We need a piece that centres the front of a small motor in a case wall and stops the motor from turning. The wall is split along the motor's axis, and the motor is laid in from the side with this piece already on it.

Datum: the motor's front face, z toward the gears.

- Motor: 24.4 mm across; round boss 6.4 mm across and 1.7 mm high; two M3 holes 17 mm apart, 2.5 mm at the thread's core and 2.5 mm deep. A 2 mm shaft turns in the middle.
- Wall: z 2.3 to 4.5 mm. Its 10.1 mm hole has two flats 8.45 mm apart, parallel to the line through the M3 holes.
- A pinion 6.9 mm across starts at z 5.2 mm.

The reaction torque is 0.03 N m at worst, in both directions. The pinion's teeth (5.5 mm pitch circle, 20° pressure angle) then push the shaft sideways with 12 N at z 11.6 mm. The case also holds the motor's rear boss, 32 mm behind the datum. Dry indoor use. Yearly need: 50,000.

The loads are small. The torque, 0.03 N m over 17 mm, is 1.8 N at each hole. The push of the teeth is the larger load: the spigot bears in the wall at about z 3.3 mm, so it takes 12 N × (32 + 11.6) / (32 + 3.3) = 15 N. On the motor's boss, 6.4 by 1.7 mm, that is 1.4 MPa. Unfilled PA6 is enough, moulded in one piece.

Two pegs, 2.4 mm across and 2 mm long, enter the M3 holes without bottoming. Their tips are chamfered to find the holes. Ears 5 mm wide carry them out from a 14 mm flange. The flange is 2 mm thick and leaves 0.3 mm to the wall, so the case doesn't squeeze the motor.

The spigot is 10 mm across with flats at 8.4 mm, which pass the torque to the wall. It ends at 4.3 mm, 0.2 mm inside the wall's far face and clear of the pinion. A 6.45 mm bore fits over the motor's boss and centres it.

The model, in FreeCAD:

```python
"""Motor spacer."""

import math

import FreeCAD as App
import Part
from FreeCAD import Vector

DRAFT, FULL_DRAFT = 0.6, 1
RUN = 0.2
SLIP = 0.1
END_GAP = 0.15  # beside a face that must not bind
WALL = 2.2
MOTOR_X = 52
MOTOR_BOSS_D = 6.4
FIXING_PITCH = 17
FIXING_CORE = 2.5
SPACER_D, SPACER_T, SPIGOT_D = 14, 2, 10
SPACER_EAR_W, PEG_L, SPIGOT_FLATS = 5, 2, 8.4  # pegs in the motor's M3 holes and flats in the wall's hole key the motor
CHAMFER = 0.3
BULKHEAD_X = MOTOR_X + SPACER_T + 2 * END_GAP


def drafted(d, z0, z1, grow=False, angle=DRAFT):
    """A round boss or core, d across at z0, that narrows (or grows) by the draft toward z1."""
    high = abs(z1 - z0)
    end_radius = d / 2 + high * math.tan(math.radians(angle if grow else -angle))
    return Part.makeCone(d / 2, end_radius, high, Vector(0, 0, z0), Vector(0, 0, z1 - z0))


ear_r = SPACER_EAR_W / 2
ear_y = FIXING_PITCH / 2
ears = Part.Face(
    Part.Wire(
        [
            Part.LineSegment(Vector(ear_r, -ear_y, 0), Vector(ear_r, ear_y, 0)).toShape(),
            Part.Arc(Vector(ear_r, ear_y, 0), Vector(0, ear_y + ear_r, 0), Vector(-ear_r, ear_y, 0)).toShape(),
            Part.LineSegment(Vector(-ear_r, ear_y, 0), Vector(-ear_r, -ear_y, 0)).toShape(),
            Part.Arc(Vector(-ear_r, -ear_y, 0), Vector(0, -ear_y - ear_r, 0), Vector(ear_r, -ear_y, 0)).toShape(),
        ]
    )
).extrude(Vector(0, 0, SPACER_T))

spigot_h = BULKHEAD_X + WALL - MOTOR_X - RUN
spigot = Part.makeCylinder(SPIGOT_D / 2, spigot_h).common(
    Part.makeBox(SPIGOT_FLATS, 2 * SPIGOT_D, spigot_h, Vector(-SPIGOT_FLATS / 2, -SPIGOT_D, 0))
)

peg = drafted(FIXING_CORE - SLIP, 0, -PEG_L, angle=FULL_DRAFT)
peg = peg.makeChamfer(CHAMFER, [e for e in peg.Edges if e.BoundBox.ZMax < -PEG_L / 2])
pegs = [peg.translated(Vector(0, y, 0)) for y in (-FIXING_PITCH / 2, FIXING_PITCH / 2)]

spacer = Part.makeCylinder(SPACER_D / 2, SPACER_T).multiFuse([ears, spigot])
spacer = spacer.cut(Part.makeCylinder((MOTOR_BOSS_D + SLIP / 2) / 2, spigot_h + 2, Vector(0, 0, -1)))
spacer = spacer.multiFuse(pegs).removeSplitter()

result = spacer
Part.show(result)
```
